A small sensor for a toy robot has the size of a building brick of two studs by three and needs a floor that carries its circuit board and grips the bricks below. From the middle of the underside: six studs, 4.88 mm across and 1.7 mm high, enter on an 8 mm pitch. The cover around the part leaves 12.8 × 20.8 mm inside. In each long wall it has two slits, 2.6 mm long, 5 mm before and behind the middle, at heights from 2.05 to 3.2 mm. The board is 12.4 × 18.6 × 1 mm; it must lie at 3.2 mm and has 2.2 mm holes 4 mm to each side, 0.9 mm forward of the middle. Matching 2.2 mm holes in the cover start above the board. The cover comes down from above and must stay on when a child pulls the sensor off its bricks. 180,000 a year.

The height is tight: studs take 1.7 mm, and the board starts at 3.2 mm. A floor 1.1 mm thick with its underside at 2.1 mm leaves 0.4 mm over the studs. It measures 12.6 × 20.6 mm, 0.1 mm clear of the cover on each side.

Two tubes of 6.52 mm hang between the studs. From a tube's centre to a stud's is 5.66 mm, and the two radii add up to 5.70 mm, so each stud is gripped by 0.04 mm.

Two 2 mm pegs pass through the board and on into the cover, so board and cover are placed by the same pegs.

Four barbs, 2.2 mm wide, reach 0.4 mm into the slits. They slope on top, so the cover slides down over them, and are flat below, so it does not lift off. In ABS, with the mould parted under the floor and the barbs, all this needs no slide. No screws are used.

The model, in CadQuery:

```python
"""Sensor base. The floor of a sensor, with the tubes that grip the studs below; four barbs snap into the cover's slits."""

import cadquery as cq

PITCH = 8
PLATE = 3.2  # one level
PLAY = 0.1  # each side of a brick stands back from the grid
WALL = 1.5
ROOF = 1.1
ROOM_H = PLATE - ROOF  # headroom under a plate
TUBE_D = 6.52
TUBE_BORE = 4.6
PEG = (2, 2)  # diameter, length
SENSOR_BOARD = (12.4, 18.6, 1)
SENSOR_BOARD_Y = -0.9
SENSOR_PEGS = [(-4, 0), (4, 0)]  # on the board
SENSOR_SLITS = (5, 2.6)  # from the middle, length
SENSOR_BARB = 0.4


def span(studs):
    return studs * PITCH - 2 * PLAY


def slit_spots(x):
    return [(side * x, way * SENSOR_SLITS[0]) for side in (1, -1) for way in (1, -1)]


half, tubes = span(2) / 2 - WALL - PLAY, [(0, -PITCH / 2), (0, PITCH / 2)]
barb = [(-half, ROOM_H), (-half - PLAY - SENSOR_BARB, ROOM_H), (-half - PLAY - SENSOR_BARB, ROOM_H + ROOF / 3), (-half, PLATE)]

floor = cq.Workplane("XY", origin=(0, 0, ROOM_H)).rect(2 * half, 2 * half + PITCH).extrude(ROOF)
grips = cq.Workplane("XY").pushPoints(tubes).circle(TUBE_D / 2).circle(TUBE_BORE / 2).extrude(ROOM_H)
pegs = (
    cq.Workplane("XY", origin=(0, SENSOR_BOARD_Y, PLATE))
    .pushPoints(SENSOR_PEGS)
    .circle(PEG[0] / 2)
    .extrude(SENSOR_BOARD[2] + PEG[1])
)
piece = floor.union(grips).union(pegs)

for side, y in slit_spots(1):
    piece = piece.union(
        cq.Workplane("XZ", origin=(0, y, 0))
        .polyline([(side * u, v) for u, v in barb])
        .close()
        .extrude(SENSOR_SLITS[1] / 2 - 2 * PLAY, both=True)
    )

result = piece
```
